- The keys of a toy's remote, nine in all, for children's fingers.
- Datum: a point on the face of a circuit board that reaches 43.5 mm to each side of it, 25.5 above and 24.4 below.
- Tactile switches, 1.6 mm high, snap after 0.25 mm at 1.6 N. Places: (0, 7.3), (-27.3, 14.2), (-27.3, -11), (17.1, 1.6), (37.5, 1.6), (±19, -17.5), (±31.9, -19.1).
- The housing clamps this part at 2.6 mm above the board. Its outer face is at 6.4 mm, with bezels to 7.0.
- Housing openings: an oval at the centre; on each side a ring split in two round (±27.3, 1.6), with two arcs below it.
- 4.6 mm screw posts pass at (±27.3, 1.6) and (0, -10), a 3 mm lamp at (0, 20.5).
- No key may press its switch at rest.
- 100,000 a year.

Nine loose keys would need nine guides and would be fitted one by one. One silicone sheet replaces them all and goes in as a single piece.

The sheet is 2.6 mm thick, as the clamping height asks, and follows the outline of the board. Under each key it is hollowed out to a web 0.6 mm thick, on which the key hangs and springs back. The web is 1.8 mm wide where there is room. The ring and arc keys of one side stand only 2 to 3 mm apart, so their hollows run together and they share the web between them. Below the outer arc keys the edge of the sheet leaves a web of only 0.7 mm, which makes them stiffer on that side.

A 2.4 mm plunger under each key stands over its switch with a gap of 0.2 mm, so the switch is free at rest. The key then moves 0.2 + 0.25 = 0.45 mm before it snaps. Each plunger lies midway along its key. The ends of an arc key are within 6 mm of it and press it much alike. A ring key must be pressed near its middle: its ends are about 15 mm from the plunger, and in silicone of about 2 N/mm² a force of 1 N would bend that length, 4.8 mm wide and 6.4 mm thick, by about 5 mm. The end has only 2 mm to fall, so it lands on the board and the switch may not snap. If the ends are to work too, each ring key needs a further switch and plunger near each end.

The keys rise to 8.4 mm, 2 mm above the housing's face, so a finger finds them over the bezels. Holes of 4.8 mm clear the posts and the lamp. Compression moulding suits the flat shape.

The model, in CadQuery:

```python
"""Keypad. One sheet of silicone; each key hangs in a thin web and bears on its switch by a plunger."""

import math
import cadquery as cq

BOSS_D = 4.6
BOARD_T = 1.2
KEY_RING_AT, KEY_RING, KEY_RING_W, KEY_GAP, KEY_TOP = (27.3, 1.6), (12.6, 15), 4.8, 3, 29.6
KEY_ARC, KEY_ARC_W, KEY_ARC_ANGLES = (15.6, 18), 6.6, ((-128, -99), (-93, -62))
KEY_OVAL, KEY_OVAL_Y, LAMP_Y = (15.6, 12), 7.3, 20.5
REMOTE_BOARD_Z = 20
KEYPAD_T = 2.6
KEY_WEB_T = 0.6
KEY_WEB_W = 1.8
TACT_H, PLUNGER_D, PLUNGER_GAP = 1.6, 2.4, 0.2  # each key stands over a tactile switch 5.1 x 5.1, which snaps after 0.25 mm at 1.6 N
REMOTE_BOARD_SCREWS = [KEY_RING_AT, (-KEY_RING_AT[0], KEY_RING_AT[1]), (0, -10)]


def both_sides(points):
    return points + [(-x, y) for x, y in points[::-1]]


def oval(size, more, height):
    """Four arcs, flatter at the sides than at the ends."""
    (a, b), r = size, size[0] - 2
    big = ((b - r) ** 2 + a**2 - r**2) / (2 * (a - r))
    reach = (r + more) / math.hypot(big - a, b - r)
    x, y = (big - a) * reach, (b - r) * (1 + reach)
    return (
        cq.Workplane("XY")
        .moveTo(x, -y)
        .threePointArc((a + more, 0), (x, y))
        .threePointArc((0, b + more), (-x, y))
        .threePointArc((-a - more, 0), (-x, -y))
        .threePointArc((0, -b - more), (x, -y))
        .close()
        .extrude(height)
    )


def keys(height):
    """The nine keys, standing on the XY plane, each with the place of its switch."""
    def rounded(key, r):
        return key.faces("#Z").edges("|Z").fillet(r)

    def band(size, inner, outer):
        return oval(size, outer, height).cut(oval(size, inner, height))

    def along(centre, size, more, a):
        c, s = math.cos(math.radians(a)), math.sin(math.radians(a))
        d = math.hypot(c / (size[0] + more), s / (size[1] + more))
        return centre[0] + c / d, centre[1] + s / d

    def half(a, gap):
        return (
            cq.Workplane("XY")
            .box(80, 40 - gap, height, centered=(True, False, False))
            .translate((0, gap, 0))
            .rotate((0, 0, 0), (0, 0, 1), a - 90)
        )

    middle = (
        cq.Workplane("XY")
        .box(*KEY_OVAL, height, centered=(True, True, False))
        .edges("|Z")
        .fillet(5.5)
        .translate((0, KEY_OVAL_Y, 0))
    )
    found = [(middle, (0, KEY_OVAL_Y))]
    for s, turns in ((-1, (90, 270)), (1, (0, 180))):
        centre = (s * KEY_RING_AT[0], KEY_RING_AT[1])
        for a in turns:
            key = rounded(band(KEY_RING, -KEY_RING_W, 0).intersect(half(a, KEY_GAP / 2)), 0.8)
            found.append((key.translate((*centre, 0)), along(centre, KEY_RING, -KEY_RING_W / 2, a)))
        for a, b in KEY_ARC_ANGLES if s > 0 else [(180 - b, 180 - a) for a, b in KEY_ARC_ANGLES]:
            key = rounded(band(KEY_ARC, 0, KEY_ARC_W).intersect(half(a + 90, 0)).intersect(half(b - 90, 0)), 1.5)
            found.append((key.translate((*centre, 0)), along(centre, KEY_ARC, KEY_ARC_W / 2, (a + b) / 2)))
    return found


REMOTE_BOARD_OUTLINE = both_sides([(8, -19.5), (21, -24.4), (39, -24.4), (43.5, -14), (43.5, 12), (32, 18.8), (20, 25.5)])

height = KEY_TOP - REMOTE_BOARD_Z - BOARD_T - KEYPAD_T
found = keys(height)

pad = (
    cq.Workplane("XY")
    .polyline(REMOTE_BOARD_OUTLINE)
    .close()
    .pushPoints([*REMOTE_BOARD_SCREWS, (0, LAMP_Y)])
    .circle(BOSS_D / 2 + 0.1)
    .extrude(KEYPAD_T)
)

# hollows under the keys and their webs
inside = cq.Workplane("XY").polyline(REMOTE_BOARD_OUTLINE).close().offset2D(-0.7).extrude(KEYPAD_T - KEY_WEB_T)
for key, _ in found:
    hollow = (
        key.faces("<Z")
        .wires()
        .toPending()
        .offset2D(KEY_WEB_W)
        .extrude(KEYPAD_T - KEY_WEB_T, combine=False)
    )
    pad = pad.cut(hollow.intersect(inside))

for key, _ in found:
    pad = pad.union(key.faces(">Z").edges().fillet(0.6).translate((0, 0, KEYPAD_T)))

plungers = (
    cq.Workplane("XY")
    .workplane(offset=TACT_H + PLUNGER_GAP)
    .pushPoints([spot for _, spot in found])
    .circle(PLUNGER_D / 2)
    .extrude(KEYPAD_T - TACT_H - PLUNGER_GAP)
)

result = pad.union(plungers)
```
